This part heats a steel pressure vessel to 300 °C and holds it while a lift pulls it off its seal with up to 420 N. If the lift is cranked down while the vessel is still clamped to its head, a coupling slips at 2.1 N m on the Tr16x4 lift screw: at a friction of 0.1 that is a pull of 1.5 kN, or 1.6 kN with the lift's own weight. The vessel is 74 mm across; its lower 80 mm sit in the part, and two opposite 6 mm bayonet slots, with floors 33.4 mm from the axis, lie 7 mm above its bottom. Seen from the axis, these enter from below: 10 x 90 mm, 400 W heaters with M14x1.5 fittings at (-38, 38) and (38, -38); 3 x 30 mm thermocouples with M6 fittings at (38, 38) and (-38, -38); an M6 cut-out at (0, 30); and M5 posts at (0, -34) and (±30, 17). A 6.35 mm cooling tube, bent at 13 mm radius, has legs at x = ±22 that leave rearward from a cross run at y = -18. Lagging leaves 101.2 mm square; 120 a year.

Aluminium spreads the heat of two off-centre heaters far better than steel, so the block is 6061-T6, sawn from 100 mm square bar. It loses its temper at 300 °C and then yields at about 20 MPa, or 30 MPa under a pin. Each bayonet pin carries 210 N as the vessel leaves its seal, but 800 N if the lift is cranked down against the shut clamp. That pull acts 1.75 mm outside the 9 mm thread, and tilting leaves 2.9 mm of its length to bear it: 2.9 x 6 x 30 = 520 N, so M6 threads cut in the block itself would fall 280 N short when hot. Both pin holes are therefore M12 and take staked stainless bushes, 9 mm long and tapped M6, which hold 2.9 x 12 x 30 = 1040 N.

The well is 74.3 mm across and 80 mm deep, a gap of 0.15 mm all round for heat transfer. Heaters in opposite corners leave 11.6 mm of metal towards the well. Their 10 mm holes are reamed right through the 112 mm height, so a seized cartridge can be pushed out.

Below the well, 32 mm of solid metal takes the threads and a horseshoe groove, 6.5 mm wide and as deep as the tube, which therefore lies flush. M12 holes through two sides, 7 mm above the well's floor, take the bushes, and these take M6 dog-point screws as bayonet pins. The screws' heads sink 3.5 mm into counterbores, inside the lagging. The bushes lie flush with the counterbores' floors, and the 16 mm width leaves room for the punch that stakes them. The block weighs about 2 kg, so 800 W warms it alone by 280 K in about 11 minutes.

CAD program (build123d, mm):

```python
"""Heating block. The cooling coil lies in a groove underneath; two screws in its sides are the pins of the vessel's bayonet"""

from build123d import *

UP, DOWN = Vector(0, 0, 1), Vector(0, 0, -1)
LEFT = Vector(-1, 0, 0)
SIDES = (-1, 1)
BASE = (Align.CENTER, Align.CENTER, Align.MIN)
COARSE = {3: 0.5, 4: 0.7, 5: 0.8, 6: 1, 8: 1.25}
HEAT_W, HEAT_Z, HEAT_H = 100, 430, 112
HEATERS, BLOCK_PROBES = ((-38, 38), (38, -38)), ((38, 38), (-38, -38))
HEATER_D = 10
HEATER_THREAD = (14, 1.5, 8)
BLOCK_PROBE_L = 30
CUT_OUT = (0, 30)
POSTS = ((0, -34), (-30, 17), (30, 17))
POST_STUD = 12
COIL_X = 22
COIL_FRONT = -18
COIL_GROOVE = 6.5
JOINT_Z = 581
VESSEL_D = 74
VESSEL_DEPTH = 107
VESSEL_FLOOR = 12
VESSEL_Z = JOINT_Z - VESSEL_DEPTH - VESSEL_FLOOR
WELL_PLAY = 0.3
BAYONET_Z = 7
PIN_BUSH_D, PIN_SINK_D = 12, 16  # staked stainless bush, M12 outside and M6 inside; its counterbore leaves room for the punch
DOG_SINK = 3.5
T16, T8, T4, T38 = 1.59, 3.18, 6.35, 9.53
BEND = {T16: 5, T8: 7, T4: 13, T38: 24}


def at(point, way=UP, x_dir=None):
    """A place whose z points along way."""
    return Plane(point, x_dir=x_dir, z_dir=way).location


def drill(d, way, spots, depth, lead=0):
    """Holes that run from the spots along way, with a lead-in chamfer."""
    with Locations(*(at(spot, way) for spot in spots)):
        Cylinder(d / 2, depth, align=BASE, mode=Mode.SUBTRACT)
        if lead:
            Cone(d / 2 + lead, d / 2, lead, align=BASE, mode=Mode.SUBTRACT)


def tap(d, way, spots, depth, pitch=None):
    """Blind tapped holes, drilled three pitches deeper than the thread."""
    pitch = pitch or COARSE[d]
    drill(d, way, spots, depth)
    drill(round(d - pitch, 1), way, spots, depth + 3 * pitch)


def outline(*corners):
    """A face inside corners of (x, y[, radius])."""
    with BuildSketch() as shape:
        Polygon(*(c[:2] for c in corners), align=None)
        for x, y, *radius in corners:
            if radius:
                fillet(shape.vertices().sort_by_distance((x, y, 0))[0], radius[0])
    face = shape.face()
    return face if face.normal_at().Z > 0 else -face


side, floor = HEAT_W / 2, VESSEL_Z - HEAT_Z
horseshoe = lambda out: outline((-COIL_X - out, side), (-COIL_X - out, COIL_FRONT - out, BEND[T4] + out), (COIL_X + out, COIL_FRONT - out, BEND[T4] + out), (COIL_X + out, side))
with BuildPart() as block:
    Box(HEAT_W, HEAT_W, HEAT_H, align=BASE)
    drill(VESSEL_D + WELL_PLAY, DOWN, [(0, 0, HEAT_H)], HEAT_H - floor, 1)
    drill(HEATER_D, UP, [(x, y, 0) for x, y in HEATERS], HEAT_H)
    tap(HEATER_THREAD[0], UP, [(x, y, 0) for x, y in HEATERS], HEATER_THREAD[2] + 2.5, HEATER_THREAD[1])
    drill(3.1, UP, [(x, y, 0) for x, y in BLOCK_PROBES], BLOCK_PROBE_L + 1)
    tap(6, UP, [(x, y, 0) for x, y in (*BLOCK_PROBES, CUT_OUT)], 8)
    tap(5, UP, [(x, y, 0) for x, y in POSTS], POST_STUD - 1)
    with BuildSketch():
        add(horseshoe(COIL_GROOVE / 2))
        add(horseshoe(-COIL_GROOVE / 2), mode=Mode.SUBTRACT)
    extrude(amount=T4, dir=UP, mode=Mode.SUBTRACT)
    for s in SIDES:
        drill(PIN_BUSH_D, LEFT * s, [(s * side, 0, floor + BAYONET_Z)], side / 2)
        drill(PIN_SINK_D, LEFT * s, [(s * side, 0, floor + BAYONET_Z)], DOG_SINK)

result = block.part
```
